- A thumb presses this to free a hand-shower slider on its pipe.
- Height 0 is the top of the acetal wedge that it moves, on the axis of the wedge's stud.
- Stud: 10 mm across for the first 3 mm, then tapering to 9 mm at 5 mm high.
- The slider's skin is 9.25 mm up at rest. The hole in it is at least 15.8 mm wide, with its centre 0.3 mm off the stud's axis, on the side towards which the wedge moves.
- Stroke: 3 mm, at 20 degrees to the stud's axis, so 2.8 mm down and 1 mm sideways.
- Push: about 18 N. It must stay easy to press with wet fingers, and must not come off.
- In view, splashed, touched daily.
- 20,000 a year.

It is a hollow ABS cap, moulded and chrome plated to go with the visible fittings around it.

Its 14 mm diameter comes from the hole. Half of 15.8 mm less 7 mm leaves 0.9 mm, and the offset adds 0.3 mm on the side to which the button moves. After 1 mm of sideways travel about 0.2 mm is left, so it doesn't rub.

At 18 mm high it stands 8.75 mm above the slider's skin and still about 6 mm when pressed, so a wet thumb doesn't sink into the hole.

The side wall is about 2 mm thick, like the top. The outside narrows by 0.3 mm in radius towards the rounded top edge, for draft.

The bore is 9.91 mm over the first 3 mm, a 0.09 mm press on the stud, with no screw or adhesive. The rim rests on the wedge, so the thumb's push doesn't load the fit. That interference is within normal moulding scatter; the two moulds must be matched after first samples.

CAD program (OpenSCAD, mm):

```openscad
// Button. The top of the wedge, height 0 in the brief, is at z = 11 here.

$fn = 96;

BUTTON_D = 14;
BUTTON_TOP = 29;
WEDGE_TOP = 11;
WEDGE_STUD = [10, 3, 5];

r = BUTTON_D / 2;
bore = (WEDGE_STUD[0] - 0.09) / 2;
grip = WEDGE_STUD[1];

rim_lean = atan(0.3 / (BUTTON_TOP - WEDGE_TOP));
bore_lean = atan(0.3 / (BUTTON_TOP - 2 - WEDGE_TOP - grip));

// Centre of a fillet between a level top and a side that leans inwards,
// where [x, z] is the sharp corner
function fillet_centre(x, z, radius, lean) =
    [x - radius * tan((90 - lean) / 2), z - radius];

function arc(centre, radius, from, to, steps = $fn / 4) = [
    for (i = [0 : steps])
        let (a = from + (to - from) * i / steps)
            centre + radius * [cos(a), sin(a)]
];

module button() {
    rotate_extrude()
        polygon(concat(
            [[bore, WEDGE_TOP], [r, WEDGE_TOP]],
            // outer rim
            arc(fillet_centre(r - 0.3, BUTTON_TOP, 0.8, rim_lean), 0.8, rim_lean, 90),
            [[0, BUTTON_TOP], [0, BUTTON_TOP - 2]],
            // top of the bore
            arc(fillet_centre(bore - 0.3, BUTTON_TOP - 2, 0.5, bore_lean), 0.5, 90, bore_lean),
            [[bore, WEDGE_TOP + grip]]
        ));
}

button();
```
